- Carries 14 W from two motor controllers out into river water, through the bottom of a plastic boat.
- Datum: inner face of the hull bottom, which is 3 mm thick with a 72 mm hole. Nothing may stand below the hull's outer surface.
- The controllers lie on a 2 mm metal tray whose underside is 22 mm above the datum.
- From the hole's axis, the controllers' four M4 screws are at (±19, ±32) mm. Two more, at (±19, 0), hold the tray down. Screw ends reach up to 10 mm below the tray.
- It shares about 7 kg of equipment with other supports.
- Fresh water outside, -10 to 50 °C. The hull must stay watertight. 150 a year.

This is a heat path first and a support second, so it is one solid piece of 6061, turned from a slug.

The foot has a 71.5 mm spigot in the hull's hole, set 1 mm inside the outer surface so that the bank does not scrape it. A 98 mm flange inside the hull takes the adhesive.

The head is 84 mm across. The outer screws lie 37.2 mm from the axis, which leaves 2.8 mm of metal outside their threads.

Between head and foot is a 28 mm waist. The screw ends need that room: they come out under the 6 mm head into dry air, and no threaded hole reaches the wet foot. The waist costs little heat flow: 13.5 mm of length over 616 mm² is 0.13 K/W, under 2 K at 14 W.

CAD program (FreeCAD, mm):

```python
"""Keel cooler. Leads the speed controllers' heat into the river, and carries the tray astern. Its foot is bonded in the keel's hole,
wet side out; all its threads are in the head, so none leads water in."""

import FreeCAD as App
import Part
from FreeCAD import Vector

SIDES = (1, -1)  # port, starboard
WALL = 3
WELL_PLAY = 0.25
POST_H = 22
COOLER_HOLE = 72
COOLER_SUNK = 1
COOLER_FLANGE_D = 98
COOLER_FLANGE_T = 2.5
COOLER_STEM_D, COOLER_HEAD_D, COOLER_HEAD_T = 28, 84, 6
ESC_Y = 32
ESC_EARS = 38
EAR_SCREWS = [(a * ESC_EARS / 2, side * ESC_Y) for side in SIDES for a in SIDES]  # from the keel cooler's axis
COOLER_SCREWS = [(a * ESC_EARS / 2, 0) for a in SIDES]


def lathe(profile):
    """Revolves a profile of (radius, z) about z."""
    points = [Vector(r, 0, z) for r, z in profile]
    section = Part.Face(Part.makePolygon(points + points[:1]))
    return section.revolve(Vector(0, 0, 0), Vector(0, 0, 1), 360)


def bore(shape, points, d, z0, z1):
    """Holes along z from z0 to z1."""
    way = 1 if z1 > z0 else -1
    return shape.cut([Part.makeCylinder(d / 2, abs(z1 - z0), Vector(x, y, z0), Vector(0, 0, way)) for x, y in points])


spigot, flange, stem, head, chin = COOLER_HOLE / 2 - WELL_PLAY, COOLER_FLANGE_D / 2, COOLER_STEM_D / 2, COOLER_HEAD_D / 2, POST_H - COOLER_HEAD_T
sole = COOLER_SUNK - WALL
cooler = lathe([(0, sole), (spigot - 0.5, sole), (spigot, sole + 0.5), (spigot, 0), (flange, 0), (flange, COOLER_FLANGE_T), (stem, COOLER_FLANGE_T),
                (stem, chin), (head, chin), (head, POST_H - 0.5), (head - 0.5, POST_H), (0, POST_H)])
cooler = bore(cooler, [*EAR_SCREWS, *COOLER_SCREWS], 4, POST_H, chin)

result = cooler
Part.show(result)
```
